This part passes torque from a sliding dog clutch to the lead screw of a bed actuator. When the dogs are drawn out, the screw must spin free.

- Datum: the face towards the sliding clutch.
- Screw shank: Ø10.95 mm, with a Ø12 mm shoulder 12 mm from the datum.
- Fixing to the shank: a 4 × 24 mm slotted spring pin, crosswise, 7.5 mm from the datum.
- Mating dogs: three at 120°, 8 mm wide and 2 mm high, lying between 8.6 mm and 12 mm from the axis.
- The dogs drop back in under a light spring, at whatever angle the screw has stopped.
- Torque: 6.6 N·m.
- A release finger passes 12.8 mm from the axis, just over the datum end.
- Runs in grease; 20,000 a year.

Three shallow pockets in a plain ring are easy to press, so this is sintered steel. After the pin hole is drilled it is hardened to 45 HRC, and the bore is then ground to 11 mm.

- **Outside:** Ø24 mm matches the pin's length and leaves 0.8 mm to the release finger.
- **Length:** 12 mm, from the screw's shoulder to the clutch face.
- **Pockets:** 9 mm wide for 8 mm dogs, so that these find their way in as the parts turn slowly. At 2.3 mm deep they leave 0.3 mm beyond the dogs' tips. They run out through the rim.
- **Dog pressure:** 6.6 N·m on three flanks about 10 mm from the axis is 220 N each. On 2.7 × 2 mm that is 41 MPa.
- **Pin:** 6.6 N·m across the 10.95 mm shank puts about 600 N on each shear plane.

The model, in CadQuery:

```python
"""Clutch plate. Origin on the face with the pockets."""

import cadquery as cq

SHANK_D = 11
PLATE_L = 12
CLUTCH_D = 24
DOGS = 3
DOG_H = 2
DOG_W = 8
CROSS_PIN_D = 4
CROSS_PIN_AT = 4.5
DOG_PLAY = 0.5
HEX = 17


def dogs(play):
    """Outlines of the sliding clutch's three dogs, which start at the flats of its hexagonal bore, enlarged by the play and run out past the rim."""
    length = 6
    return (
        cq.Workplane("YZ")
        .polarArray(HEX / 2 + 0.1 - play + length / 2, 90, 360, DOGS)
        .rect(length, DOG_W + 2 * play)
    )


drilled = True

plate = (
    cq.Workplane("YZ")
    .circle(CLUTCH_D / 2)
    .circle(SHANK_D / 2)
    .extrude(-PLATE_L)
    .cut(dogs(DOG_PLAY).extrude(-DOG_H - 0.3))
)
if drilled:
    plate = plate.cut(
        cq.Workplane("XY", origin=(CROSS_PIN_AT - PLATE_L, 0, 0))
        .circle(CROSS_PIN_D / 2)
        .extrude(CLUTCH_D, both=True)
    )

result = plate
```
